The steering camera of a hospital robot hangs in front of its mast. This part joins the camera's mount to the mast's top post. One per robot, five a year.

- Datum: the post's vertical flat, and the level of the mount's top face.
- The flat is 21 mm wide and runs from 32 mm below the datum level to 4 mm above it. It has M4 threads on its centre line, 14 and 24 mm below the level.
- The mount's top is 32 × 30 mm, centred 54 mm out from the flat, with M3 threads at 46 and 62 mm.
- The camera hangs and tilts under the mount; keep that space free.
- Camera and mount weigh little, but a person may press on the mount's middle with 60 N, up or down.
- Wiped with disinfectant.
- The mount must come off without loosening this part from the post.

A hand on the mount sets the strength: 60 N × 54 mm = 3.2 N·m. In a strip 20 mm wide and 3 mm thick that is 108 MPa at the fold. At the upper M4 hole 15.5 mm of width remains and the stress is 139 MPa, still below the roughly 205 MPa at which stainless 304 yields.

One fold makes an angle. The upright leg lies on the flat and ends 1 mm above the flat's lower step; at 20 mm wide it also fits within the flat's 21. The level leg lies on top of the mount and reaches its far edge, 69 mm out, so nothing intrudes on the camera's tilt.

Two 4.5 mm and two 3.4 mm holes are cut with the outline. The M4 screws go in from the front and the M3 from above, so the mount comes off on its own. Laser cutting and a single bend suit five a year.

The part in FreeCAD (millimetres):

```python
"""Camera bracket. The origin lies on the post's flat, level with the mount's top."""

import math

import FreeCAD as App
import Part
from FreeCAD import Vector

UP = Vector(0, 0, 1)
RIGHT = Vector(1, 0, 0)
FRONT = Vector(0, -1, 0)
SIDES = (-1, 1)
CLEAR = {3: 3.4, 4: 4.5, 5: 5.5, 6: 6.6, 8: 9, 10: 11}  # ISO 273 medium
MAST_TOP = 1420
POST_FLAT_Y = -12
POST_FLAT_Z = 62
POST_HOLE_Z = (70, 80)
TILT_Y = -66
TILT_Z = 1498
CAMERA_DROP = 8
MOUNT_L = 30
MOUNT_T = 8
MOUNT_SCREWS = 16
MOUNT_TOP = TILT_Z + CAMERA_DROP + MOUNT_T
BRACKET_T, BRACKET_W = 3, 20


def folded(bottom, end, t, x):
    """The section of a folded sheet, at x. The bend has an inner radius of t."""
    def bend(r):
        """The point halfway round the bend, at radius r."""
        d = r * math.sqrt(0.5)
        return Vector(x, -2 * t + d, -t + d)

    a, b = Vector(x, 0, bottom), Vector(x, 0, -t)
    c, d = Vector(x, -2 * t, t), Vector(x, end, t)
    e, f = Vector(x, end, 0), Vector(x, -2 * t, 0)
    g, h = Vector(x, -t, -t), Vector(x, -t, bottom)
    edges = [
        Part.LineSegment(a, b),
        Part.Arc(b, bend(2 * t), c),
        Part.LineSegment(c, d),
        Part.LineSegment(d, e),
        Part.LineSegment(e, f),
        Part.Arc(f, bend(t), g),
        Part.LineSegment(g, h),
        Part.LineSegment(h, a),
    ]
    return Part.Face(Part.Wire([edge.toShape() for edge in edges]))


reach, drop = TILT_Y - POST_FLAT_Y, MAST_TOP - MOUNT_TOP
section = folded(drop + POST_FLAT_Z + 1, reach - MOUNT_L / 2, BRACKET_T, -BRACKET_W / 2)
part = section.extrude(RIGHT * BRACKET_W)
holes = [Part.makeCylinder(CLEAR[4] / 2, 3 * BRACKET_T, Vector(0, BRACKET_T, drop + z), FRONT) for z in POST_HOLE_Z]
holes += [
    Part.makeCylinder(CLEAR[3] / 2, 3 * BRACKET_T, Vector(0, reach + e * MOUNT_SCREWS / 2, -BRACKET_T), UP)
    for e in SIDES
]

result = part.cut(holes)
Part.show(result)
```
